The left shoulder of a toy robot is a ball made of a front and a rear half. This is the rear half, 200,000 a year.

Datum: the ball's centre; x away from the torso, y backward. The halves meet at y = 0.

- The torso's wall, from x = -11.2 to -9.5, has a 10.2 mm bore in which the whole ball turns fore and aft.
- Inside the torso, a lever with a 7.4 mm bore sits at x = -13.5 to -17. It drives the ball through a rubber ring, 5 x 1.5 mm, and must slip when forced.
- The arm's plate, 3 mm thick and 6 mm wide, turns about the y axis on a 5 mm post of the front half, which ends at y = 2.7. It needs stops at 23 degrees below and 20 above the horizontal.
- A second ring of that size on the post must brake the plate.
- Arm and torso have round sockets of radius 12.9 mm.
- Loads: 70 N outward; 1.2 N m against either stop.

The ball has to be trapped in the torso's wall and also clamp the arm's plate, so each half carries half of a stub. ABS suits a visible shell, and a mould that opens along y forms the outside, stub and slot together.

The ball's radius is 12 mm, with a field raised 0.6 mm. Its wall is 1.4 mm. A 10 mm stub runs in the bore, and a flange of 13 mm behind the wall holds 70 N on about 51 mm² with both halves, or 1.4 N/mm². Beyond it, a groove with a 5 mm core squeezes the ring by 0.3 mm in the lever's bore.

A boss inside ends at y = 2.7, against the post. That leaves 1.2 mm for the 1.5 mm ring beside the plate, the same squeeze. A 2 mm screw in a well from behind closes the joint on the post, so the braking doesn't depend on how hard it is tightened.

The ends of the slot are the stops. About 110 N on 4.2 mm², shared by both halves, is 26 N/mm².

The part in build123d (millimetres):

```python
"""Left ball rear."""

import math
from functools import cache
from itertools import accumulate
from build123d import *

REAR = ((1, 0, 0), (0, 0, 1), (0, 1, 0))
OUTER = ((0, 1, 0), (0, 0, 1), (1, 0, 0))
INNER = ((0, 1, 0), (0, 0, 1), (-1, 0, 0))
DRAFT = 1
RIB_DRAFT = 0.6


def tan(degrees):
    return math.tan(math.radians(degrees))


def polar(r, degrees, about=(0, 0)):
    return about[0] + r * math.cos(math.radians(degrees)), about[1] + r * math.sin(math.radians(degrees))


def spot(side, u, v, w):
    return Vector(side[0]) * u + Vector(side[1]) * v + Vector(side[2]) * w


def oblong(u0, u1, v0, v1, r=0):
    return [(u0, v0, r), (u1, v0, r), (u1, v1, r), (u0, v1, r)]


def inset(outline, by):
    """The outline moved inward all round; corner radii follow."""
    ring = [Vector(*p[:2]) for p in outline]
    turn = math.copysign(1, sum(a.cross(b).Z for a, b in zip(ring, ring[1:] + ring[:1])))
    out = []
    for p, a, b, c in zip(outline, ring[-1:] + ring[:-1], ring, ring[1:] + ring[:1]):
        n1, n2 = (Vector(-d.Y, d.X).normalized() * turn for d in (b - a, c - b))
        q = b + (n1 + n2) * (by / (1 + n1.dot(n2)))
        bend = math.copysign(1, n1.cross(n2).Z * turn)
        out.append((q.X, q.Y, max(p[2] - bend * by, 0.2)) if len(p) > 2 and p[2] else (q.X, q.Y))
    return out


def contour(side, outline, w):
    """Straight lines through the corners (u, v) or (u, v, radius)."""
    ring = [spot(side, *p[:2], w) for p in outline]
    ends, edges = [], []
    for p, a, b, c in zip(outline, ring[-1:] + ring[:-1], ring, ring[1:] + ring[:1]):
        r, back, on = p[2] if len(p) > 2 else 0, (a - b).normalized(), (c - b).normalized()
        half = math.radians(back.get_angle(on)) / 2
        ends.append((b + back * (r / math.tan(half)), b + (back + on).normalized() * (r / math.sin(half) - r), b + on * (r / math.tan(half))))
    for (a, m, b), following in zip(ends, ends[1:] + ends[:1]):
        if (a - b).length > 1e-6:
            edges.append(Edge.make_three_point_arc(a, m, b))
        edges.append(Edge.make_line(b, following[0]))
    return Wire(edges)


def curve(side, outline, w, like=None):
    """One smooth closed curve through the points."""
    like = like or outline
    run = [0, *accumulate(math.dist(a[:2], b[:2]) for a, b in zip(like, like[1:] + like[:1]))]
    return Wire([Edge.make_spline([spot(side, *p[:2], w) for p in outline], periodic=True, parameters=run)])


def prism(side, outline, w0, w1, draft=DRAFT, smooth=False):
    """The outline, true at w0, drawn to w1; it narrows on the way by the draft, or widens if that is negative."""
    far = inset(outline, abs(w1 - w0) * tan(draft))
    wires = [curve(side, outline, w0), curve(side, far, w1, outline)] if smooth else [contour(side, outline, w0), contour(side, far, w1)]
    return Solid.make_loft(wires, ruled=True)


def peg(side, at, d, w0, w1, draft=RIB_DRAFT):
    """A round boss or hole, d across at w0; it narrows toward w1 by the draft, or widens if that is negative."""
    base = Plane(spot(side, *at, w0), x_dir=spot(side, 0.6, 0.8, 0), z_dir=spot(side, 0, 0, w1 - w0))
    high = abs(w1 - w0)
    return Solid.make_cone(d / 2, d / 2 - high * tan(draft), high, base) if draft else Solid.make_cylinder(d / 2, high, base)


def beyond(side, w=0.0):
    """All that lies behind the plane at w."""
    return prism(side, oblong(-300, 300, -300, 300), w, w - 100, 0)


def globe(centre, r, pole=(0, 0, 1), seam=(0, 1, 0)):
    return Solid.make_sphere(r, Plane(centre, x_dir=seam, z_dir=pole))


def remove(*solids):
    add(list(solids), mode=Mode.SUBTRACT)


SMALL = dict(d=2, length=6, head=3.8, pilot=1.65, boss=4.2, well=4.4, floor=1.2)
SPIGOT = 1  # only a default; here the front half's post enters by RING_W and butts on the boss
PLAY = 0.2


def seat(screw, spigot=SPIGOT):
    """How far behind the parting the screw's head bears."""
    return spigot + screw["floor"]


STUB_D = 10
SPREAD_RANGE = (2, 45)
BALL_R, BALL_WALL, BALL_FLAT, BALL_RELIEF = 12, 1.4, 9.2, 0.6
SHIELD = [(8.5, 14), (6.4, -2, 3), (3.2, -8.3, 1), (-1.2, -5, 3), (-5, 3.3, 1), (-14, 4), (-14, 14)]
FLANGE_D, FLANGE_X, STUB_BORE, STUB_END, GROOVE_X = 13, (-13.4, -11.4), 4.5, -17, (-16, -14.1)
PIVOT_THICK = 3
PIVOT_WIDE = 6
PIVOT_WAY = -25
RING_BORE, RING_CORD, RING_SQUEEZE = 5, 1.5, 0.3  # O-ring 5 x 1.5, for the friction of arm and clutch
CLUTCH_D = RING_BORE + 2 * (RING_CORD - RING_SQUEEZE)


def ball_body(side, by):
    """The flat that carries the stub is twice as thick as the round wall."""
    return globe((0, 0, 0), BALL_R - by, (0, 0, 1), spot(side, 0, 0, -1)) & prism(side, oblong(-BALL_FLAT + 2 * max(by, 0), 20, -20, 20), -1, 20)


def ball_slot(side, by=0.0):
    """The slot in which the arm's pivot plate swings; its ends are the stops."""
    low, high = (PIVOT_WAY + angle for angle in SPREAD_RANGE)
    edge = lambda r, angle, way: polar(PIVOT_WIDE / 2 + 0.02 + by, angle + 90 * way, polar(r, angle))
    return prism(side, [edge(7, low, -1), edge(16, low, -1), edge(16, high, 1), edge(7, high, 1)], -3, PIVOT_THICK / 2 + PLAY + by, 0)


def ball_half(side, w0):
    """Half a ball with half of the stub, its flange, and the groove for the clutch's ring."""
    add(ball_body(side, 0))
    add(ball_body(side, -BALL_RELIEF).cut(prism(side, oblong(-20, -BALL_FLAT + 0.8, -20, 20), -2, 20, -DRAFT)) & prism(side, SHIELD, -2, 15))
    add(peg(INNER, (0, 0), STUB_D, BALL_FLAT - 1, 0.5 - FLANGE_X[1], 0))
    add(peg(OUTER, (0, 0), RING_BORE, STUB_END + 0.5, FLANGE_X[0], 0))
    for d, x in ((FLANGE_D, FLANGE_X), (CLUTCH_D - PLAY, (GROOVE_X[1], FLANGE_X[0] + 0.5)), (CLUTCH_D - PLAY, (STUB_END, GROOVE_X[0]))):
        add(peg(OUTER, (0, 0), d, x[0] - 1, x[1] + 1, 0) & prism(side, oblong(*x, -10, 10), -0.5, 10, RIB_DRAFT))
    remove(ball_body(side, BALL_WALL).cut(peg(side, (0, 0), 8.4, w0, 15, -DRAFT)))
    remove(peg(INNER, (0, 0), STUB_BORE, BALL_FLAT - 2 * BALL_WALL - 0.5, -FLANGE_X[1] + 0.6, 0))
    remove(beyond(side), ball_slot(side))


RING_W = PIVOT_THICK / 2 + RING_CORD - RING_SQUEEZE


@cache
def make_left_ball_rear():
    with BuildPart() as ball:
        ball_half(REAR, RING_W)
        remove(peg(REAR, (0, 0), SMALL["well"], seat(SMALL, RING_W), 15, -DRAFT), peg(REAR, (0, 0), SMALL["d"] + PLAY, 0, 8, 0))
    return ball.part


result = make_left_ball_rear()
```
